This shaft turns inside the sliding quill of a bench drill and holds the user's tooling. Heights are in mm above its lower end, with the quill up.
- Takes Morse 2 shanks (DIN 228); their tang is 6.3 thick and ends at 75.
- A drift, pushed through 5.4 wide windows in the quill at 58 to 88, must eject them.
- Runs in a 6005 bearing (bore 25) at 12 to 24 and a 6201 (bore 12) at 140 to 150. Between them the quill's bore is 25, but for a recess 41 wide from 24 to 26.
- Driven by a sleeve that stays in place while the spindle goes down 60. The sleeve's bore is a cross, with arms 6.4 wide and 11.9 across, from 157 to 191; above that it is 12.5 round.
- Thrust 1,000 N; 12 N m at 250 rpm; up to 2,490 rpm.
- 5,000 a year.

Thrust enters at the bottom and torque at the top, so the shaft is thick below and slender above. A 30 mm collar under the 6005 takes the 1,000 N. The body is 24 mm, which clears the quill's bore and leaves 3.7 mm of wall round the Morse socket. Above the drift slot it narrows to 16 mm, a shoulder for the 6201, which a circlip holds from above.

The spline is 11.8 mm across, so the 6201 passes over it. It is 84 mm long and keeps nearly 20 mm in the sleeve at full stroke. Its 9 mm core sees about 16 × 12,000 / (π × 9³) = 84 MPa. It starts 4 mm below the sleeve, so the thicker shaft never strikes it.

The drift slot, 6.6 mm wide, also takes the tang and leaves 10 mm above it for the drift.

C45 is turned and milled. The socket is induction hardened to 45 HRC against wear, then ground in one holding with the bearing seats, so that tools run true.

The model, in FreeCAD:

```python
"""Spindle."""

import math
import FreeCAD as App
import Part
from FreeCAD import Vector

PLAY = 0.05  # running fit, off the shaft
SEAT_PRESS = 0.01
EDGE = 0.5
CENTRE_D = 3  # 60 degree centre holes
B6005 = (25, 47, 12)
B6201 = (12, 32, 10)
CLIP_12 = dict(groove=11.5, slot=1.1, t=1, lug=3.3, b=1.8, hole=1.7, gap=3.3)  # DIN 471
MT2_D = 17.78
MT2_TAPER = 0.04995
NOSE_D, NOSE_L, SPINDLE_L, SOCKET_L = 30, 12, 237, 67
SPLINE_D, SPLINE_W, SPLINE_START = 11.8, 6.4, 153  # the flutes end 4 below the drive sleeve, so that the thicker shaft never strikes it
DRIFT_Z, DRIFT_W = (58, 85), 6.6
UPPER_BEARING_Z = 140


def tan(angle):
    return math.tan(math.radians(angle))


def inset(span, by):
    return span[0] + by, span[1] - by


def slot(low, high, width, depth):
    """An upright slot through the axis, depth to each side along y."""
    r = width / 2

    def at(x, z):
        return Vector(x, -depth, z)

    wire = Part.Wire([
        Part.Arc(at(-r, low), at(0, low - r), at(r, low)).toShape(),
        Part.LineSegment(at(r, low), at(r, high)).toShape(),
        Part.Arc(at(r, high), at(0, high + r), at(-r, high)).toShape(),
        Part.LineSegment(at(-r, high), at(-r, low)).toShape(),
    ])
    return Part.Face(wire).extrude(Vector(0, 2 * depth, 0))


def turned(points):
    """Revolves (radius, z) about z."""
    corners = [Vector(0, r, z) for r, z in points]
    face = Part.Face(Part.makePolygon(corners + corners[:1]))
    return face.revolve(Vector(0, 0, 0), Vector(0, 0, 1), 360)


def centre_hole(z, way):
    return Part.makeCone(CENTRE_D / 2, 0, CENTRE_D / 2 / tan(30), Vector(0, 0, z), Vector(0, 0, way))


SPINDLE_CLIP_Z = UPPER_BEARING_Z + B6201[2]


def morse(z):
    return (MT2_D - MT2_TAPER * z) / 2


def spline(d, width, z, length):
    """Four straight-sided teeth."""
    r, half = d / 2, width / 2
    reach = math.sqrt(r**2 - half**2)
    tooth = [Vector(reach, -half, z), Vector(r, 0, z), Vector(reach, half, z), Vector(half, half, z), Vector(half, reach, z)]
    edges = []
    for i in range(4):
        turn = App.Rotation(Vector(0, 0, 1), 90 * i)
        start, tip, end, root, following = [turn.multVec(p) for p in tooth]
        edges += [
            Part.Arc(start, tip, end).toShape(),
            Part.LineSegment(end, root).toShape(),
            Part.LineSegment(root, following).toShape(),
        ]
    return Part.Face(Part.Wire(edges)).extrude(Vector(0, 0, length))


def spindle_outside():
    """(radius, z) from the lower bearing's shoulder to the upper bearing's seat."""
    seat, top, body, stem = (B6005[0] + SEAT_PRESS) / 2, (B6201[0] + SEAT_PRESS) / 2, B6005[0] / 2 - EDGE, 8
    past = NOSE_L + B6005[2] + 1
    return [(seat, NOSE_L), (seat, past), (body, past + EDGE), (body, DRIFT_Z[1] + 6), (stem, DRIFT_Z[1] + 14), (stem, UPPER_BEARING_Z), (top, UPPER_BEARING_Z)]


top, groove, clip = (B6201[0] + SEAT_PRESS) / 2, CLIP_12["groove"] / 2, SPINDLE_CLIP_Z + CLIP_12["slot"]
spindle = turned([(morse(0), 0), (NOSE_D / 2 - 2 * EDGE, 0), (NOSE_D / 2, 2 * EDGE), (NOSE_D / 2, NOSE_L), *spindle_outside(), (top, SPINDLE_CLIP_Z), (groove, SPINDLE_CLIP_Z), (groove, clip),
                  (top, clip), (top, SPLINE_START), (0, SPLINE_START), (0, SOCKET_L + morse(SOCKET_L) * tan(31)), (morse(SOCKET_L), SOCKET_L)])  # Morse 2 socket
spindle = spindle.fuse(spline(SPLINE_D, SPLINE_W - PLAY, SPLINE_START, SPINDLE_L - SPLINE_START)).removeSplitter()
spindle = spindle.cut(centre_hole(SPINDLE_L, -1))
spindle = spindle.cut(slot(*inset(DRIFT_Z, DRIFT_W / 2), DRIFT_W, NOSE_D))

result = spindle
Part.show(result)
```
